- Braces a corner of a grab's frame against sideways knocks, between top plate and hinge boss, on the outside of a side plate.
- Datum: the top plate's underside. The plate reaches 69 mm out past the side plate.
- Boss: 120 mm in diameter, axis 206 mm below the datum, standing 26 mm out of the side plate.
- The side plate's end edge slopes from the top plate's end down and outward to the boss, 23 degrees off vertical. The brace follows it.
- Load: a quarter of a 20 kN knock, so 5 kN sideways at the boss.
- 300 of this hand a year; the other two corners take its mirror image.

The knock bends the brace like a bracket fixed at the top plate. It acts at the boss's axis which, measured along the leaning brace, lies 56 mm past the foot and 215 mm from the top. That gives 5 kN x 56 mm = 0.28 kNm at the foot, and 5 kN x 215 mm = 1.08 kNm at the top. The depth grows the same way. It is 69 mm at the top, the full overhang of the plate, and tapers to 20 mm at the foot, which stays within the boss's 26 mm.

In 20 mm S355 the stress at the top is 1,080,000 / (20 x 69² / 6) = 68 MPa. It rises all the way down, and the foot is the weakest spot: 280,000 / (20 x 20² / 6) = 210 MPa, against a yield point of 345 MPa. The side plate's own stiffness isn't counted.

Since the brace leans by 23 degrees, square-cut ends would touch the top plate along one edge only. Both ends are bevelled to that angle on the mill after laser cutting, so the upper one seats flat. The bevels are what give the piece its hand.

CAD program (OpenSCAD, mm):

```openscad
// Right gusset.

$fn = 96;

function polar(centre, radius, angle) =
    [centre[0] + radius * cos(angle), centre[1] + radius * sin(angle)];

function heading(a, b) = atan2(b[1] - a[1], b[0] - a[0]);

HINGE_X = 294;
HINGE_Z = 506;
FRAME_TOP = 712;
TOP_X = 240;
TOP_Y = 232;
SIDE_Y = 148;
SIDE_T = 15;
BOSS_R = 60;
SIDE_FOOT = polar([HINGE_X, 0], BOSS_R, 82);  // where the slanting edge meets the boss
GUSSET_T = 20;
GUSSET_FOOT = 20;
GUSSET_ANGLE = heading(SIDE_FOOT, [TOP_X, FRAME_TOP - HINGE_Z]) - 90;
GUSSET_H = FRAME_TOP - HINGE_Z - BOSS_R;
GUSSET_L = GUSSET_H / cos(GUSSET_ANGLE);
GUSSET_SKEW = GUSSET_T * tan(GUSSET_ANGLE);
GUSSET_W = TOP_Y - SIDE_Y - SIDE_T;

// It lies along x from the top plate to the boss, with its back on y = 0.
module gusset_blank(hand) {
    end = GUSSET_L + GUSSET_SKEW;
    polygon([
        [0, 0],
        [end, 0],
        [end, hand * GUSSET_FOOT],
        [GUSSET_SKEW, hand * GUSSET_W],
        [0, hand * GUSSET_W]
    ]);
}

hand = -1;

intersection() {
    linear_extrude(GUSSET_T)
        gusset_blank(hand);
    rotate([90, 0, 0])
        linear_extrude(2 * (GUSSET_W + 1), center = true)
            polygon([
                [GUSSET_SKEW, 0],
                [GUSSET_L + GUSSET_SKEW, 0],
                [GUSSET_L, GUSSET_T],
                [0, GUSSET_T]
            ]);
}
```
